A height encoder's wire runs over a plastic spool at the top corner of a mast, and this pin carries the spool. The spool is 97 mm long with a 35.2 bore and turns directly on the pin. Its inner face must stand 14.3 from a steel bracket, 12.7 thick, which has a 35.3 hole and is the pin's only support. The wire pulls with less than 50 N on each side, and the spool turns slowly, dry and indoors. It has to come off without disturbing the bracket. Two per truck make 120 a year.

Strength hardly matters here: 100 N at 63 mm from the bracket is 6.3 N m, or 1.5 MPa in a 35 mm pin. The bores set the diameter and the spool sets the length. The pin is turned from S355 bar, which welds readily.

A spigot enters the bracket's hole and ends 1 mm short of its far face, which leaves a recess for the weld. A 46 mm collar, 13.9 long, rests against the bracket, squares the pin up and holds the spool at its distance.

The running length is 34.95 in diameter, which gives the spool 0.25 of play. Between collar and circlip groove there is 97.9 for its 97, so it cannot bind as the plastic swells. The groove is 33 in diameter and 1.6 wide, for a standard 35 mm circlip: take that off and the spool slides free. Small chamfers at both ends help assembly.

The part in CadQuery (millimetres):

```python
"""Pulley pin."""

import cadquery as cq

T13 = 12.7
MAST_HALF = 490
OUTER_X = MAST_HALF
PIN_D = 35
PULLEY_X = 520
PULLEY_L = 97
CROWN_X = OUTER_X + 3

PIN_R = PIN_D / 2 - 0.025


def pin_end(z):
    """A pin's end beyond z, with its groove for a DIN 471 circlip."""
    corners = [(PIN_R, 0), (16.5, 0), (16.5, 1.6), (PIN_R, 1.6), (PIN_R, 5), (PIN_R - 1, 6), (0, 6)]
    return [(r, z + s) for r, s in corners]


PULLEY_SEAT = PULLEY_X - CROWN_X - T13

pin = (
    cq.Workplane("XZ")
    .polyline([
        (0, -T13 + 1),
        (PIN_R - 1, -T13 + 1),
        (PIN_R, -T13 + 2),
        (PIN_R, 0),
        (23, 0),
        (23, PULLEY_SEAT - 0.4),
        (PIN_R, PULLEY_SEAT - 0.4),
        *pin_end(PULLEY_SEAT + PULLEY_L + 0.5),
    ])
    .close()
    .revolve(360, (0, 0, 0), (0, 1, 0))
)

result = pin
```
